Behind the spinning weapon of a small combat robot, this wall closes the front of the electronics box and ties the two side rails together. The rails' inner faces are 126 mm apart, with rebates 1.5 mm deep and 9.7 mm wide; M4 screws come through them 10 mm above and below mid-height. The box is 46 mm high. The weapon's teeth sweep to 12.5 mm ahead of the wall's inner face. A drive belt, 6 mm wide and up to 22.4 mm high here, passes through 50.6 to 56.6 mm left of centre, level with mid-height. A battery cover's tongue, 48 mm wide and 2.5 mm thick, its middle 28.8 mm right of centre, hooks 3.7 mm into the wall, its top 3.2 mm below the wall's upper edge. The lid has M2.5 holes at 0, ±31.5 and ±45.5 mm, the floor plate one M3 at the centre. Debris and 1 m falls are normal; two a year, as light as possible.

The rails want a stiff tie, and the battery cover wants a ledge to hook under. One pocketed plate gives both. I mill it from 9.5 mm 6061, 129 mm long so that it fills both rebates, and it stays 3 mm clear of the teeth.

A pocket 8 mm deep, open to the inside, takes out about 100 g of the plate's 152 g. What remains is a 1.5 mm skin toward the weapon, 3 mm flanges top and bottom, and 6 mm ends. The flanges carry the lid and floor threads, and the tongue slips under the upper one with 0.2 mm to spare. The ends give each M4 screw 6 mm of thread.

The belt gets a slot 9.5 × 30 mm at the pocket's left end. That leaves at least 1.6 mm beside it and nearly 3 mm above and below. The outer edges are broken by 0.3 mm so that the wall enters its rebates. It is painted.

CAD program (CadQuery, mm):

```python
"""Front wall, lying flat: x to the robot's left from centre, y up from mid-height, z forward from the inner face."""

import cadquery as cq

RIGHT, LEFT = -1, 1
HANDS = (RIGHT, LEFT)
STOCK = 9.5
INNER = 63
BOX_H = 46
REBATE = 1.5
WALL_L = 2 * (INNER + REBATE)
WALL_SCREW_Z = (-10, 10)
POCKET_R = 4
FRONT_WALL_END, FRONT_FLANGE, FRONT_POCKET_D, BELT_SLOT = 6, 3, 8, (9.5, 30)
LID_THREAD = 2.5
FRONT_HOLES_Y = (-45.5, -31.5, 0, 31.5, 45.5)
TOOTH_D = 7.94
TAP_DRILL = {2: 1.6, 2.5: 2.05, 3: 2.5, 4: 3.3, 5: 4.2, 6: 5, TOOTH_D: 6.6}
EDGE_HOLE = (6, 8)
LEAD_IN = 0.3


def pocket(x0, x1, height, depth, r=POCKET_R):
    return (
        cq.Workplane("XY")
        .center((x0 + x1) / 2, 0)
        .rect(x1 - x0, height)
        .extrude(depth)
        .edges("|Z")
        .fillet(r)
    )


def edge_holes(way, places, d, depths=EDGE_HOLE):
    thread, drilled = depths
    edge = cq.Workplane("XZ", origin=(0, way * BOX_H / 2, STOCK / 2))
    points = [(x, 0) for x in places]
    threads = edge.pushPoints(points).circle(d / 2).extrude(way * thread)
    drills = edge.pushPoints(points).circle(TAP_DRILL[d] / 2).extrude(way * drilled)
    return threads.union(drills)


def end_holes(way, depth):
    return (
        cq.Workplane("YZ", origin=(way * WALL_L / 2, 0, STOCK / 2))
        .pushPoints([(z, 0) for z in WALL_SCREW_Z])
        .circle(4 / 2)
        .extrude(-way * depth)
    )


reach = WALL_L / 2 - FRONT_WALL_END

part = (
    cq.Workplane("XY")
    .rect(WALL_L, BOX_H)
    .extrude(STOCK)
    .faces(">Z")
    .edges()
    .chamfer(LEAD_IN)
    .cut(pocket(-reach, reach, BOX_H - 2 * FRONT_FLANGE, FRONT_POCKET_D))
    .cut(pocket(reach - BELT_SLOT[0], reach, BELT_SLOT[1], STOCK, BELT_SLOT[0] / 2 - 0.5))
    .cut(edge_holes(1, FRONT_HOLES_Y, LID_THREAD))
    .cut(edge_holes(-1, [0], 3))
)
for way in HANDS:
    part = part.cut(end_holes(way, FRONT_WALL_END + 1))

result = part
```
